A connector panel closes the cable tower of a robot's base, and dust must not get past it. I need the seal between them, 300 a year.

From the panel's centre: the panel is 6 mm steel, 276 wide and 306 high, with corners of radius 10. The opening behind it is 236 by 266, with corners of radius 15. Six M6 screws pass through at 128.5 to either side, at heights of −125, 0 and +125.

The tower's face is painted iron, left as cast and uneven by a few tenths of a millimetre. With the screws tight, the panel must stand 2.4 mm off it, because a cable support behind the panel is set to that distance. Expect 0 to 40 °C, fertiliser dust and no oil.

An as-cast face needs a soft seal with some thickness to spare. Sheet of 3 mm, pressed to 2.4, is squeezed by 20 per cent; that 0.6 mm takes up the casting's unevenness.

EPDM suits dust and this temperature range, and its poor resistance to oil does not matter here. It must be soft closed-cell sheet, which takes this squeeze at about 0.035 MPa, or 0.7 N on each millimetre of the frame. Solid rubber would ask about 1 MPa, or 20 N per millimetre; along the top and bottom, where the panel spans 257 mm between screws, it would bow the panel out by about 0.5 of the 0.6 mm, and the little squeeze left would let dust in where the casting lies low. The gasket is one closed frame, so there are no joints to leak at the corners. It follows the panel outside and the opening inside, which makes it 20 mm wide all round.

Alone, the soft rubber would be crushed well below 2.4 mm by tight screws. So the six holes are 10 mm, and each takes a steel ring 2.4 mm thick, 10 outside and 6.6 inside, round its screw; the panel comes to rest on these rings. That leaves 4.5 mm of rubber toward the outside and 5.5 mm toward the opening. Six rings go with each gasket, 1800 a year, and are pushed into its holes before it is fitted. The screws also hold the frame in place while the panel is fitted. It is cut flat from sheet and needs no mould.

The model, in build123d:

```python
"""Panel gasket."""

import math
from build123d import *

CLEAR = {3: 3.4, 4: 4.5, 5: 5.5, 6: 6.6, 8: 9, 10: 11, 12: 13.5, 16: 17.5, 20: 22}


def ring(d, count, start=0):
    return [(d / 2 * math.cos(math.radians(start + 360 * k / count)), d / 2 * math.sin(math.radians(start + 360 * k / count))) for k in range(count)]


def grid(w, h):
    return [(i * w / 2, j * h / 2) for i in (-1, 1) for j in (-1, 1)]


def pair(apart, angle=0):
    return ring(apart, 2, angle)


TOWER_MOUTH = (236, 266)
CONNECTOR_PANEL = (276, 306)
GASKET_T = 3
STOP_RING = (10, CLEAR[6], 2.4)  # steel, round each screw: outside, bore and thickness; it sets the panel's distance
CONNECTOR_PANEL_SCREWS = grid(257, 250) + pair(257)


def joined(arcs):
    """A face from arcs (start, middle, end) and single points, with straight lines between them."""
    edges = []
    for arc, following in zip(arcs, arcs[1:] + arcs[:1]):
        if len(arc) == 3:
            edges.append(Edge.make_three_point_arc(*arc))
        if (following[0] - arc[-1]).length > 1e-6:
            edges.append(Edge.make_line(arc[-1], following[0]))
    face = Face(Wire(edges))
    return face if face.normal_at().Z > 0 else -face


def rounded(corners):
    """A polygon of corners (u, v, radius)."""
    points, arcs = [Vector(u, v) for u, v, _ in corners], []
    for k, (_, _, r) in enumerate(corners):
        p = points[k]
        a, b = (points[k - 1] - p).normalized(), (points[(k + 1) % len(points)] - p).normalized()
        half = math.radians(a.get_angle(b)) / 2
        arcs.append([p + a * (r / math.tan(half)), p + (a + b).normalized() * (r / math.sin(half) - r), p + b * (r / math.tan(half))] if r else [p])
    return joined(arcs)


def oblong(u0, u1, v0, v1, r):
    return rounded([(u0, v0, r), (u1, v0, r), (u1, v1, r), (u0, v1, r)])


def centred(w, h, r, u=0, v=0):
    return oblong(u - w / 2, u + w / 2, v - h / 2, v + h / 2, r)


outline = centred(*CONNECTOR_PANEL, 10)
t = GASKET_T
holes = [(STOP_RING[0], CONNECTOR_PANEL_SCREWS)]
windows = [centred(*TOWER_MOUTH, 15)]

with BuildPart() as plate:
    with BuildSketch():
        add(outline)
        for d, points in holes:
            with Locations(*points):
                Circle(d / 2, mode=Mode.SUBTRACT)
        for window in windows:
            add(window, mode=Mode.SUBTRACT)
    extrude(amount=t)

result = plate.part
```
